Four folding legs steady a one-tonne demolition machine. Each has two side plates that join its hinge, its hydraulic cylinder and its foot. Design the side plate. Points are given outward and upward from the hinge axis, in mm.

- Hinge: a steel tube of 44 mm outside diameter passes through and is welded in.
- Cylinder: a 25 mm pin at (40, 48) carries up to 59 kN, shared by both plates. It is pressed into one plate with 0.04 mm of interference, and slips into the other.
- Foot: a level steel plate, its top 101 below the hinge, reaching from 170 to 310 outward. It carries 7.8 kN at 240.
- A closing plate is welded between the sides. Its outer face runs from (100, 52) through (163, 11) to (278, −93).
- A belly plate, 6 mm thick, is also welded between the sides. Its lower face runs from (29, −32) to (169, −61).
- The leg swings up by 105°. Folded, nothing near the hinge may hang more than 35 below its axis.
- Wet, gritty floors.
- 1,200 plates a year.

Three points are given, so the plate is the shortest sound path between them, cut by laser from 8 mm S355.

The cylinder's pin decides the thickness. Half of 59 kN on a 25 mm hole in 8 mm plate presses with 29,700/(25 × 8) = 148 MPa. A lobe of 27 mm radius leaves 14.5 mm of metal round that hole. A laser can't hold the few hundredths that the pin's press fit needs, so the hole is cut to 24 mm and bored to 25 H7 through both plates in one setting once the leg is welded. The program shows the finished size.

At the hinge, a lobe of 30 mm radius surrounds a 44.3 mm hole, which slips over the tube for welding. It also stays within the 35 mm allowed below the axis.

The lower edge runs from the hinge to an inner corner rounded to 15 mm, then drops to the foot. The plate stands on the foot from 178 to 280 mm, on both sides of the load at 240 mm, with 102 mm to weld.

Down the shin the edge stands 3 mm proud of the closing plate, which gives the fillet weld a corner to lie in. The lower edge stands nearly 5 mm proud of the belly plate for the same reason.

CAD program (OpenSCAD, mm):

```openscad
// Leg side.

$fn = 96;

LEG_Z = 122;
LEG_T = 8;
LEG_EYE = [40, 48];
LEG_BROW = [100, 52];
LEG_KNEE = [163, 11];
SHIN_ANGLE = -42;
SHIN_L = 155;
LEG_PIN = 25;
LEG_BOSS = 44;
FOOT_T = 6;
SOLE_T = 15;

function polar(radius, angle) = radius * [cos(angle), sin(angle)];

function is_lobe(c) = is_list(c[0]);
function centre(c) = is_lobe(c) ? c[0] : [c[0], c[1]];
function lobe_radius(c) = is_lobe(c) ? c[1] : 0;

// Direction of the outward normal of the edge from a to b.
function normal(a, b) =
    let (d = centre(b) - centre(a))
    atan2(d.y, d.x) - acos((lobe_radius(a) - lobe_radius(b)) / norm(d));

// The points of corner c, between its neighbours a and b.
function corner(a, c, b) =
    !is_lobe(c) && len(c) == 2 ? [c] :
    let (
        start = normal(a, c),
        sweep = (normal(c, b) - start + 900) % 360 - 180,
        radius = is_lobe(c) ? c[1] : sign(sweep) * c[2],
        middle = is_lobe(c) ? c[0]
            : centre(c) - polar(radius / cos(sweep / 2), start + sweep / 2),
        steps = max(2, ceil($fn * abs(sweep) / 360))
    )
    [for (i = [0:steps]) middle + polar(radius, start + sweep * i / steps)];

// An outline through counterclockwise corners: [x, y] is sharp, [x, y, r] rounded, [[x, y], r] a lobe round that centre.
module outline(corners) {
    n = len(corners);
    polygon([
        for (k = [0:n - 1])
            each corner(corners[(k + n - 1) % n], corners[k], corners[(k + 1) % n])
    ]);
}

// A flat plate with round holes [x, y, diameter].
module plate(corners, thickness, drilled = []) {
    linear_extrude(thickness)
        difference() {
            outline(corners);
            for (hole = drilled)
                translate([hole[0], hole[1]])
                    circle(d = hole[2]);
        }
}

// A point on the sloping back of a leg.
function shin(along, out = 0) =
    LEG_KNEE + polar(along, SHIN_ANGLE) + polar(out, SHIN_ANGLE + 90);

heel = SOLE_T + FOOT_T - LEG_Z;
toe = shin(SHIN_L, 3);
edge = [
    [[0, 0], 30],
    [178, -68, 15],
    [178, heel],
    [toe.x, heel],
    toe,
    [each shin(0, 3), 40],
    [LEG_BROW.x, LEG_BROW.y + 4, 20],
    [LEG_EYE, 27]
];

plate(edge, LEG_T, [[0, 0, LEG_BOSS + 0.3], [each LEG_EYE, LEG_PIN]]);
```
